This piece closes a rack switch, 442.4 x 285 x 43.7 mm, on top, sides and front. From the middle of the front at the underside, it must let through jacks of 115.2 x 12.5 at -127.1, -9.6 and 107.9 (15.85 up); cages of 14.5 x 9.45 at 176.4 and 192.7 (13.7 up), each with a latch 5 wide dipping 1.6 below; 2.2 mm square lamps 23.2 up over the cages; a 22.7 mm square screen at -204.8, mid-height; and a reset pin at 206.7, 4.9 up. It slides back onto a steel tray 440 wide, whose rear wall's inner face is at 284 and whose front tongues lie 1.2 above the underside, and it is clamped under mounting ears by M4 screws 18.4 and 43.4 back, 13 either side of mid-height. It admits 4.6 l/s of air at the front, leaves 12 mm for label tape over the jacks, earths jacks and cages at its openings, and is handled bare; 20,000 a year, too large to tumble.

One sheet of 1.0 mm galvanised steel wraps top, sides, front and a 12 mm lip, so no seam shows at the front. A progressive die works it show face up: burrs face inward, and the edges that a hand meets are coined 0.2 mm. Paint leaves the inside and the window rims bare for earthing.

The openings clear jacks, cages, screen and lamps by 0.25 to 0.5 mm a side. A notch under each cage gives its latch room.

Air enters through five slots of 74.4 x 1.5 mm close under the top. They leave 14.7 mm for the tape, but at 8.3 m/s they need fans with pressure. They lie 37.8 up, which puts their upper edge 4.15 mm below the top's inner face: slots this long need three thicknesses and the bend radius, 3.8 mm, or they gape when the front is folded. 2 mm higher they would have only 2.15 mm, and the tape doesn't need the room.

The lip goes under the tray's tongues. At the rear, eight tabs bend down inside the tray's wall, each with a drawn M3 collar, and tie that wall to the top. Countersinks 0.7 mm deep keep the M3 heads flush.

The model, in FreeCAD:

```python
"""Cover."""

import FreeCAD as App
import Part
from FreeCAD import Vector

WIDTH, DEPTH, HEIGHT = 442.4, 285, 43.7
SHEET, BEND_R = 1.0, 0.8
KNEE = SHEET + BEND_R  # outside radius of a bend
MID = HEIGHT / 2
SEAM = 0.2  # gap where two edges of the case meet
EDGE_BREAK = 0.2  # coined on the case's cut edges where a hand meets them
LIP, LIP_Y = 12, 7.5  # under the front, and its row of screws
LIP_SCREWS = [s * (30 + 28 * i) for s in (-1, 1) for i in (0, 3, 6)]
TAB_PITCH, TAB_W, TAB_LOW, TAB_Z, RELIEF = 60, 10, 32, 36, 1.5  # the cover's tabs, screwed to the rear wall
TAB_X = [(i - 3.5) * TAB_PITCH for i in range(8)]
TAB_NOTCH = TAB_W + 2 * RELIEF
COLLAR_D, COLLAR_H = 4, 1.1  # drawn and tapped M3
CASE_SCREWS = [(7.2, MID + 14.5), (7.2, MID - 14.5), (30.5, 6), (258, 8)]  # y, z on each side
CASE_SINK_D, CASE_HOLE_D = 5.5, 4.1  # for undercut heads, which end within the sheet
EAR_SCREWS = [(y, MID + dz) for y in (18.4, 43.4) for dz in (-13, 13)]
M4_CLEAR = 4.6
BLOCK_X = [-127.1 + i * 117.5 for i in range(3)]
WINDOW_W, WINDOW_H, WINDOW_Z = 115.8, 13, 15.85
CAGE_X = [176.4, 192.7]
MOUTH_W, MOUTH_H = 15, 10.4
NOTCH_W, NOTCH_H = 6.5, 1.4  # under each mouth, for a module's latch post
LAMP_HOLE, LAMP_Z = 2.8, 23.2
SCREEN_X, SCREEN_HOLE, SCREEN_R = -204.8, 23.3, 2.2
RESET_X, RESET_Z, RESET_D = 206.7, 4.9, 2
VENT_X = [7.6 + i * 77.6 for i in range(-2, 3)]
VENT_L, VENT_W, VENT_Z = 74.4, 1.5, 37.8  # far enough under the top's bend not to gape when it is folded
REAR_IN = DEPTH - SHEET
BOARD_T = 2.0
STANDOFF_H = 7
DECK = STANDOFF_H + BOARD_T  # top of the board
CAGE_H = 8.95
CAGE_T = 0.25
CAGE_TOP = CAGE_H + 2 * CAGE_T
MOUTH_Z = DECK + CAGE_TOP / 2


def span(x, y, z):
    """A block between two values of each coordinate."""
    size = [abs(b - a) for a, b in (x, y, z)]
    return Part.makeBox(*size, Vector(min(x), min(y), min(z)))


def edges_at(shape, x=None, y=None, z=None):
    """The edges that lie wholly at the given coordinates."""
    return [
        e
        for e in shape.Edges
        if all(
            value is None or abs(actual - value) < 1e-4
            for v in e.Vertexes
            for actual, value in ((v.X, x), (v.Y, y), (v.Z, z))
        )
    ]


def rounded(width, height, radius):
    """A rectangle with rounded corners, as thick as the sheet."""
    block = span((-width / 2, width / 2), (0, SHEET), (-height / 2, height / 2))
    return block.makeFillet(radius, [e for e in block.Edges if e.BoundBox.YLength > SHEET / 2])


def slot(length, width):
    """A slot with round ends, as thick as the sheet."""
    r = width / 2
    a = length / 2 - r
    outline = Part.Wire([
        Part.LineSegment(Vector(-a, 0, -r), Vector(a, 0, -r)).toShape(),
        Part.Arc(Vector(a, 0, -r), Vector(a + r, 0, 0), Vector(a, 0, r)).toShape(),
        Part.LineSegment(Vector(a, 0, r), Vector(-a, 0, r)).toShape(),
        Part.Arc(Vector(-a, 0, r), Vector(-a - r, 0, 0), Vector(-a, 0, -r)).toShape(),
    ])
    return Part.Face(outline).extrude(Vector(0, SHEET, 0))


def sunk_hole(point, direction):
    """A countersunk hole for a case screw."""
    hole = Part.makeCylinder(CASE_HOLE_D / 2, SHEET, point, direction)
    sink = Part.makeCone(CASE_SINK_D / 2, 0, CASE_SINK_D / 2, point, direction)  # 90 degrees
    return hole.fuse(sink)


half = WIDTH / 2

# top and sides
top = span((-half, half), (KNEE, DEPTH), (0, HEIGHT))
top = top.makeFillet(KNEE, edges_at(top, x=-half, z=HEIGHT) + edges_at(top, x=half, z=HEIGHT))
inside = span((SHEET - half, half - SHEET), (KNEE, DEPTH), (0, HEIGHT - SHEET))
inside = inside.makeFillet(
    BEND_R,
    edges_at(inside, x=SHEET - half, z=HEIGHT - SHEET) + edges_at(inside, x=half - SHEET, z=HEIGHT - SHEET),
)
top = top.cut(inside)

# front and lip
front_x = (KNEE - half, half - KNEE)
front = span(front_x, (0, LIP), (0, HEIGHT))
front = front.makeFillet(KNEE, edges_at(front, y=0, z=0) + edges_at(front, y=0, z=HEIGHT))
inside = span(front_x, (SHEET, LIP), (SHEET, HEIGHT - SHEET))
inside = inside.makeFillet(
    BEND_R, edges_at(inside, y=SHEET, z=SHEET) + edges_at(inside, y=SHEET, z=HEIGHT - SHEET)
)
front = front.cut(inside)

cover = top.fuse(front).removeSplitter()
cover = cover.fuse(span((-half, half), (0, SHEET), (KNEE, HEIGHT - KNEE))).removeSplitter()
for s in (-1, 1):
    edge = span((s * half, s * (half - SHEET)), (SHEET + SEAM, KNEE), (0, HEIGHT - KNEE))
    cover = cover.fuse(edge).removeSplitter()

cover = cover.makeFillet(SHEET, edges_at(cover, y=DEPTH, z=0))
# the rim runs on down the sides and under them
rim = edges_at(cover, y=DEPTH, z=HEIGHT) + edges_at(cover, y=DEPTH, z=HEIGHT - SHEET)
lip = edges_at(cover, y=LIP, z=0) + edges_at(cover, y=LIP, z=SHEET)
corners = edges_at(cover, x=-half, y=0) + edges_at(cover, x=half, y=0)
cover = cover.makeChamfer(EDGE_BREAK, rim + lip + corners)

# tabs
tab_x, tab_y = (-TAB_W / 2, TAB_W / 2), REAR_IN - 2 * KNEE
tab = span(tab_x, (tab_y, REAR_IN), (TAB_LOW, HEIGHT))
tab = tab.makeFillet(KNEE, edges_at(tab, y=REAR_IN, z=HEIGHT))
inside = span(tab_x, (tab_y, REAR_IN - SHEET), (TAB_LOW, HEIGHT - SHEET))
inside = inside.makeFillet(BEND_R, edges_at(inside, y=REAR_IN - SHEET, z=HEIGHT - SHEET))
tab = tab.cut(inside)
rear, forward = Vector(0, REAR_IN, TAB_Z), Vector(0, -1, 0)
tab = tab.fuse(Part.makeCylinder(COLLAR_D / 2, SHEET + COLLAR_H, rear, forward))
tab = tab.cut(Part.makeCylinder(3 / 2, SHEET + COLLAR_H, rear, forward)).removeSplitter()

notch_y = REAR_IN - KNEE - SHEET / 2
notch = span((-TAB_NOTCH / 2, TAB_NOTCH / 2), (notch_y, notch_y + 2 * KNEE), (HEIGHT - SHEET, HEIGHT))
for x in TAB_X:
    cover = cover.cut(notch.translated(Vector(x, 0, 0))).fuse(tab.translated(Vector(x, 0, 0)))
cover = cover.removeSplitter()

# screw holes in the sides and the lip
holes = []
for s in (1, -1):
    inward = Vector(-s, 0, 0)
    holes += [sunk_hole(Vector(s * half, y, z), inward) for y, z in CASE_SCREWS]
    holes += [Part.makeCylinder(M4_CLEAR / 2, SHEET, Vector(s * half, y, z), inward) for y, z in EAR_SCREWS]
holes += [sunk_hole(Vector(x, LIP_Y, 0), Vector(0, 0, 1)) for x in LIP_SCREWS]
cover = cover.cut(holes)

# openings in the front
window = rounded(WINDOW_W, WINDOW_H, 0.5)
vent = slot(VENT_L, VENT_W)
mouth = span((-MOUTH_W / 2, MOUTH_W / 2), (0, SHEET), (-MOUTH_H / 2, MOUTH_H / 2))
latch = rounded(NOTCH_W, 2 * NOTCH_H, 0.5)
lamp = rounded(LAMP_HOLE, LAMP_HOLE, 0.3)
screen = rounded(SCREEN_HOLE, SCREEN_HOLE, SCREEN_R)

openings = [window.translated(Vector(x, 0, WINDOW_Z)) for x in BLOCK_X]
openings += [vent.translated(Vector(x, 0, VENT_Z)) for x in VENT_X]
for x in CAGE_X:
    openings.append(mouth.translated(Vector(x, 0, MOUTH_Z)))
    openings.append(latch.translated(Vector(x, 0, MOUTH_Z - MOUTH_H / 2)))
    openings.append(lamp.translated(Vector(x, 0, LAMP_Z)))
openings.append(screen.translated(Vector(SCREEN_X, 0, MID)))
openings.append(Part.makeCylinder(RESET_D / 2, SHEET, Vector(RESET_X, 0, RESET_Z), Vector(0, 1, 0)))
cover = cover.cut(openings)

result = cover.removeSplitter()
Part.show(result)
```
